Along each side of a sewer crawler, five idler gears carry the drive from the front axle to the rear one, and each turns on a pin of its own. Measured outward from the gear room's floor, the pin is held in a 6.98 mm hole in the wall behind that floor, which is 5 mm thick where it is thinnest, and its far end reaches into an 8 mm blind bore in the removable side cover, from 10.2 to 16 mm; between them runs the gear's sintered bronze bush, 8 mm H7 and 10 mm long. At peak torque the teeth push the pin sideways with 1.17 kN at about 51 rpm, in grease, and it must stay in the wall when the cover comes off; 2,000 are needed a year.

The pin is loaded across its middle and is a bearing surface too, so it is 42CrMo4, turned on the bar, hardened to 52 HRC and ground on both diameters.

The 7 mm spigot is 0.02 mm over its hole and 5 mm long, as deep as the thinnest wall. That press fit keeps the pin in the hull when the cover is lifted. The step up to the journal stops it at the floor, so the fitter presses until it seats.

The journal is 7.95 mm, which leaves 0.05 mm in the bush and lets the cover slide on over five pins at once. It is 15 mm long: 4.8 mm sits in the cover's bore, with 1 mm free at the bottom. Held at both ends over about 15 mm, the pin bends with 1,170 × 15.1 / 4 = 4.4 N m, or 90 MPa. Both ends have 0.5 mm chamfers to lead them in.

The part in CadQuery (millimetres):

```python
"""Idler pin. z outward from the floor of the gear room."""

import cadquery as cq

LEAD_IN = 0.5
GEAR_FLOOR = 63
PIN_RIB_X = 58
IDLER_BUSH, IDLER_PLAY, IDLER_SPIGOT, IDLER_JOURNAL = (8, 12, 10), 0.05, 7, 15  # the bush's bore is H7 once it is pressed in

journal, root = IDLER_BUSH[0] - IDLER_PLAY, PIN_RIB_X - GEAR_FLOOR
pin = (
    cq.Workplane("XY")
    .circle(journal / 2)
    .extrude(IDLER_JOURNAL)
    .faces("<Z")
    .workplane(origin=(0, 0, 0))
    .circle(IDLER_SPIGOT / 2)
    .extrude(-root)
    .faces("<Z or >Z")
    .edges()
    .chamfer(LEAD_IN)
)

result = pin
```
